Three a year are needed of the link between the hot and cold halves of a 3D printer's print head. Filament of 1.75 mm slides through it, solid at the top and molten at the bottom.

- Below: a heater block 12 mm high at 230 °C, threaded M6 right through. A nozzle with 7.5 mm of M6 thread enters from beneath and must seal against this part, not against the block.
- Above: a finned sink at about 50 °C, with an M6 thread 10 mm deep. A tube with a 2 mm bore ends on this part's top.
- The block's top is 5 mm below the sink.
- Heat passed upward: 5 W at most.
- Side load at the nozzle's tip, 12.5 mm below this part: 5 N in printing, up to 120 N in a collision.

Little heat may pass over only 5 mm, so I choose a poor conductor, stainless 303, which also turns well. The neck is 3.4 mm outside, 2 mm inside and 4 mm long: 0.016 x 5.94 x 180/4 = 4.3 W. Aluminium would pass over ten times that.

The lower M6 is 5 mm long. With the nozzle's 7.5 mm it makes 12.5 mm, half a millimetre more than the block, so the nozzle tightens on this part. A collar 9 mm across and 1 mm thick draws up against the sink. The upper end is 9 mm long, with a relief of 4.6 mm under its thread.

The bore is reamed and polished so that plastic does not stick, and a small cone at the top catches the filament.

In printing the neck sees 5 x 21.5/3.4 = 32 MPa. A 120 N collision would give about 760 MPa, so it bends the neck. I accept that, since a thicker neck would leak more heat.

CAD program (FreeCAD, mm):

```python
"""Heat break. M6 at both ends of a thin neck; its collar draws up against the sink, and the nozzle against its hot end. The bore is reamed and polished."""

import FreeCAD as App
import Part
from FreeCAD import Vector

FILAMENT_BORE = 2
BREAK_HOT = 5
BREAK_NECK = 4
BREAK_COLLAR = 1
BREAK_RELIEF = 2
BREAK_COLD = 9
HOT_THREAD, BREAK_NECK_D, BREAK_COLLAR_D, BREAK_RELIEF_D, BREAK_CHAMFER = 6, 3.4, 9, 4.6, 0.6
BREAK_SEAT, BREAK_CONE = BREAK_HOT + BREAK_NECK + BREAK_COLLAR, 0.5


def turned(points):
    """A piece of revolution about z, from its (radius, z) outline."""
    outline = [Vector(x, 0, z) for x, z in points]
    profile = Part.Face(Part.makePolygon(outline + outline[:1]))
    return profile.revolve(Vector(0, 0, 0), Vector(0, 0, 1), 360)


r, bore, top, c = HOT_THREAD / 2, FILAMENT_BORE / 2, BREAK_SEAT + BREAK_COLD, BREAK_CHAMFER
steps = ((BREAK_NECK_D, BREAK_HOT, BREAK_NECK), (BREAK_COLLAR_D, BREAK_HOT + BREAK_NECK, BREAK_COLLAR), (BREAK_RELIEF_D, BREAK_SEAT, BREAK_RELIEF))

result = turned([(bore, 0), (r - c, 0), (r, c), (r, BREAK_HOT), *[(d / 2, z) for d, start, length in steps for z in (start, start + length)],
               (r, BREAK_SEAT + BREAK_RELIEF), (r, top - c), (r - c, top), (bore + BREAK_CONE, top), (bore, top - BREAK_CONE)])
Part.show(result)
```
